Something has to stop a model helicopter's rotor mast from dropping through its upper bearing. The mast is round steel, 2.96 mm in diameter, and carries about 45 g of rotating parts. In a 10 g landing that makes 4.4 N downward.

Your part turns with the mast, at up to 1,700 rpm, just above the bearing's flat face, which is 7.6 mm across. The fitter sets the gap there to 0.1 mm on each machine, and must be able to undo it later to draw the mast. The swashplate tilts overhead, so stay within 5.2 mm of the bearing's face.

Plan for 20,000 a year, used indoors and stored in damp rooms.

Since the gap is set on each machine, the stop has to slide and then lock. A plain collar with one M2 set screw does that, and comes off again with a hex key.

The bore is 3 mm, an easy slide on the mast. The outside is 7.5 mm, which keeps the running face within the bearing's. It leaves a wall of 2.25 mm, or five turns of M2 thread. Tightened to 0.1 N m, the screw presses with about 250 N. With friction of 0.15 at the screw and at the wall opposite, that holds 75 N against the 4.4 N of a hard landing.

At 4.6 mm high it gives the screw metal on both sides and stays under the swashplate. Both outer rims have 0.4 mm chamfers. The bore has one of 0.3 mm at a single end, drawn at the top; fit the collar with that end down, so that no burr runs on the bearing. It is turned and reamed from free-cutting steel bar in one holding, so bore and running face are square, then cross-tapped, blackened and oiled. The oil is what keeps rust off in a damp room; the black layer alone hardly would.

CAD program (CadQuery, mm):

```python
"""Mast collar."""

import cadquery as cq

LEAD_IN = 0.3
M2 = 2
MAST_BORE = 3
COLLAR_D = 7.5
COLLAR_H = 4.6
COLLAR_EDGE = 0.4

collar = (
    cq.Workplane("XY")
    .circle(COLLAR_D / 2)
    .extrude(COLLAR_H)
    .faces("|Z")
    .edges()
    .chamfer(COLLAR_EDGE)
    .faces(">Z")
    .workplane()
    .hole(MAST_BORE)
    .faces(">Z")
    .edges(cq.selectors.RadiusNthSelector(0))
    .chamfer(LEAD_IN)
)
screw_hole = cq.Workplane("YZ").center(0, COLLAR_H / 2).circle(M2 / 2).extrude(COLLAR_D)

result = collar.cut(screw_hole)
```
